Design the end wheel of a pool vacuum head, which rolls at walking pace on tile, paint and vinyl liner under chlorinated water.

Requirements, measured from the wheel's inner face:
- The axle line is 38.1 mm above the floor.
- A bronze bush, 14.4 mm outside and 21.4 mm long, is pressed in from the inner face, where its 20 mm flange bears.
- Outside the bush come an 18 mm washer and a 13 mm hexagon bolt head, which ends at 28.7 mm. Both must lie below the outer face, with room for a 19 mm socket.
- The head's overall width puts the outer face at 32 mm.
- Load: 230 N on one wheel.
- It must not mark or cut a liner.
- 6,000 a year.

The floor calls for a soft tread that stands pool water, so the wheel is solid polyurethane, 76.2 mm across and 32 mm wide. Its outer edges are rounded by 3 mm, because a sharp one could cut a liner on a turn.

With about 31 mm of solid material between bore and tread, a moulded wheel would sink or hold voids. I turn it from rod instead. Bore and tread are cut in one chucking, so the wheel runs true.

The bore is 14 mm, 0.4 mm under the bush: about 3% of stretch, which grips without glue. A recess of 19.5 mm, 11 mm deep, takes washer, bolt head and socket. It leaves 21 mm of bore, so the bush stands 0.4 mm proud and the washer rubs on bronze, not on urethane. The load on the bush's seat is 230 / (14.4 × 21) = 0.8 MPa.

The part in CadQuery (millimetres):

```python
"""Wheel."""

import cadquery as cq

WHEEL_D, WHEEL_W, WHEEL_ROUND, RECESS_D, RECESS_DEPTH = 76.2, 32, 3, 19.5, 11
WHEEL_BORE = 14

result = (
    cq.Workplane("XY")
    .circle(WHEEL_D / 2)
    .extrude(WHEEL_W)
    .edges("%CIRCLE")
    .fillet(WHEEL_ROUND)
    .faces(">Z")
    .workplane()
    .cboreHole(WHEEL_BORE, RECESS_D, RECESS_DEPTH)
    .faces("<Z or >Z")
    .edges("%CIRCLE")
    .filter(lambda edge: edge.radius() < RECESS_D)
    .chamfer(0.5)
)
```
